- Passes a spring's push from a sliding sleeve to the tail of a claw finger, and turns at both ends.
- Two pins, 2.95 mm across and parallel, 25.08 mm apart. This distance sets the finger's angle.
- At each pin the link sits in a fork with a 6 mm gap.
- At the sleeve's pin, the spring runs past the link and, when centred on its rod, leaves 3.3 mm of room measured from the pin's centre. It has 0.7 mm of play to each side on the rod, so only 2.6 mm is sure. In front, a stop on the claw's base leaves 3.2 mm when the claw is open.
- At the finger's pin, the finger's back wall leaves 4.5 mm.
- Load: 40 N of push, repeated at every step the robot takes; about 330 N of pull if the finger jams while the drive opens the claw at its rated torque, and about 1,060 N if the jam stalls the drive. The link swings through about 53°.
- Sand gets in, and there is no regular greasing.
- 27 a year.

Strength hardly matters here: even a stalled drive's 1,060 N over the section beside a hole, 3 × 5.6 mm, is 63 MPa, and aluminium 6061-T6 yields at about 275 MPa. What counts is that the pin distance is right and the holes stay round, since any error goes straight into the finger's angle. So I mill the link from aluminium and ream both 3 mm holes in the same set-up as the outline. Only the holding stock is faced off afterwards.

The ends have a 3 mm radius. That leaves 1.5 mm of metal round each hole, 0.3 mm to the centred spring and 0.2 mm to the base's stop as the link swings. The sides run straight between the ends, so the whole link is a plain bar, 31 mm long and 6 mm wide.

As drawn, the link misses one need: a spring that lies off centre comes within 2.6 mm of the pin's centre and rubs on the 3 mm end. The radius (`LINK_R`) must come down to 2.5 mm, which makes the bar 5 mm wide and clears the spring by 0.1 mm at worst. That leaves 1 mm of metal round each hole, and a stalled drive's 1,060 N over 2 × 5.6 mm is then 95 MPa, still far below yield.

It is 5.6 mm thick in a 6 mm fork. That nearly fills the gap and keeps the finger from twisting, while 0.2 mm a side lets fine sand fall through.

The model, in CadQuery:

```python
"""Link."""

import math
import cadquery as cq

SLIDER_PIN = (27, 44)
LEVER_R = 37
TAIL_Z = 21
TONGUE_W = 5.6
LINK_R = 3
PIN_HOLE = 3
LINK_L = math.dist(SLIDER_PIN, (LEVER_R, TAIL_Z))


def make_link():
    return (
        cq.Workplane("XY")
        .center(LINK_L / 2, 0)
        .slot2D(LINK_L + 2 * LINK_R, 2 * LINK_R)
        .pushPoints([(-LINK_L / 2, 0), (LINK_L / 2, 0)])
        .circle(PIN_HOLE / 2)
        .extrude(TONGUE_W / 2, both=True)
    )


result = make_link()
```
